Fitters want to see a relay's contacts, while dust and fingers stay out. This part goes down over the mechanism and grips the base. With its lower edge as datum, the base is 34.8 x 32.1 mm with 2 mm corner radii, and its top lies 7.6 up. On each side a catch 6 wide and 2.1 high stands out 0.8, its underside 1.8 up. The mechanism reaches 45.1 up, 15.3 to each side, 14.9 forward and 15.8 back, except for the core's 7.6 mm end, which reaches 16.1 back at 23.8 up. Outside there is room for 43 x 40 mm and 54 up. The air reaches 55 °C, any plastic must be V-0, and 500,000 are wanted yearly.

Clear, V-0 and tough enough to snap over a catch points to polycarbonate, injection moulded with 0.6 degrees of draft. The wall is 1.6 mm, but 1.3 mm across the bevelled upper corners, and the outside is 38.4 x 36.0 mm and 48.2 mm high.

A window in each side, 6.8 x 2.5 mm, drops over its catch, which overlaps the wall by about 0.6 mm. The upper corners are bevelled, so inside they form ledges that stand on the base's corners and stop the cover at the right height.

With draft, the rear wall's inner face would lie 16.0 mm back at the core's end, which needs 16.1. A channel 0.6 mm deep runs up from the rim and lets it pass on the way down; its mouth is flared. The wall stands out 0.3 mm there, so 1.3 mm is left for the plastic to fill.

The gate is in the middle of the top, over a small pad.

The part in CadQuery (millimetres):

```python
"""Cover. Origin in the middle of the rim. The bevelled corners stand on the base."""

from math import radians, tan
import cadquery as cq

DRAFT = 0.6
SEAT_PLAY = 0.2
BASE_TOP_Z = 15.3
CATCH_Z = 9.5
CATCH_W = 6
CATCH_H = 2.1
COVER_W, COVER_D, COVER_H, COVER_WALL, COVER_R = 38.4, 35.7, 48.2, 1.6, 0.6
RIM_Z, SKIRT_H, SKIRT_R, BEVEL = 7.7, 10.5, 2.2, 3.8
CHANNEL_W, CHANNEL_H, CHANNEL_DEEP, CHANNEL_FLARE = 10.1, 28.6, 0.6, 1.2
PANEL_OUT = 0.3  # the wall stands out over the channel, so that it fills
GATE_PAD_D, GATE_PAD_H = 4.2, 0.4
WINDOW_W, WINDOW_H, WINDOW_Z = CATCH_W + 4 * SEAT_PLAY, CATCH_H + 2 * SEAT_PLAY, CATCH_Z - SEAT_PLAY


def body(inset, skirt_h):
    width, depth = COVER_W - 2 * inset, COVER_D - 2 * inset
    skirt = cq.Sketch().rect(width, depth).vertices().fillet(SKIRT_R - inset).reset()
    plan = (
        cq.Sketch()
        .rect(width, depth)
        .vertices()
        .chamfer(BEVEL - 2 * inset * tan(radians(22.5)))
        .reset()
        .vertices()
        .fillet(2 * COVER_R)
        .reset()
    )
    upper = cq.Workplane("XY").placeSketch(plan).extrude(COVER_H - inset, taper=DRAFT)
    return (
        cq.Workplane("XY")
        .placeSketch(skirt)
        .extrude(skirt_h, taper=DRAFT)
        .union(upper)
        .faces(">Z")
        .edges()
        .fillet(COVER_R)
    )


cover = body(0, SKIRT_H).cut(body(COVER_WALL, BASE_TOP_Z - RIM_Z))

# Channel that passes the core's rolled end, with a flared mouth
panel = (
    cq.Workplane("XY", origin=(0, -COVER_D / 2 - PANEL_OUT + COVER_WALL / 2, 0))
    .rect(CHANNEL_W + 2 * PANEL_OUT, COVER_WALL)
    .extrude(CHANNEL_H + PANEL_OUT, taper=DRAFT)
)
channel_y = -COVER_D / 2 + COVER_WALL - CHANNEL_DEEP
channel = (
    cq.Workplane("XY", origin=(0, channel_y + COVER_WALL / 2, 0))
    .rect(CHANNEL_W, COVER_WALL)
    .extrude(CHANNEL_H, taper=DRAFT)
)
cover = cover.union(panel).cut(channel)
mouth = cq.selectors.BoxSelector(
    (-CHANNEL_W / 2 - 0.1, channel_y + 0.1, -0.1),
    (CHANNEL_W / 2 + 0.1, channel_y + CHANNEL_DEEP - 0.1, 0.1),
)
cover = cover.edges("|Y").edges(mouth).fillet(CHANNEL_FLARE)

# Windows for the catches
windows = (
    cq.Workplane("YZ", origin=(0, 0, WINDOW_Z - RIM_Z + WINDOW_H / 2))
    .rect(WINDOW_W, WINDOW_H)
    .extrude(COVER_W, both=True)
)
cover = cover.cut(windows)

# Pad under the gate
gate_pad = (
    cq.Workplane("XY", origin=(0, 0, COVER_H - COVER_WALL))
    .workplane(invert=True)
    .circle(GATE_PAD_D / 2)
    .extrude(GATE_PAD_H, taper=45)
)
result = cover.union(gate_pad)
```
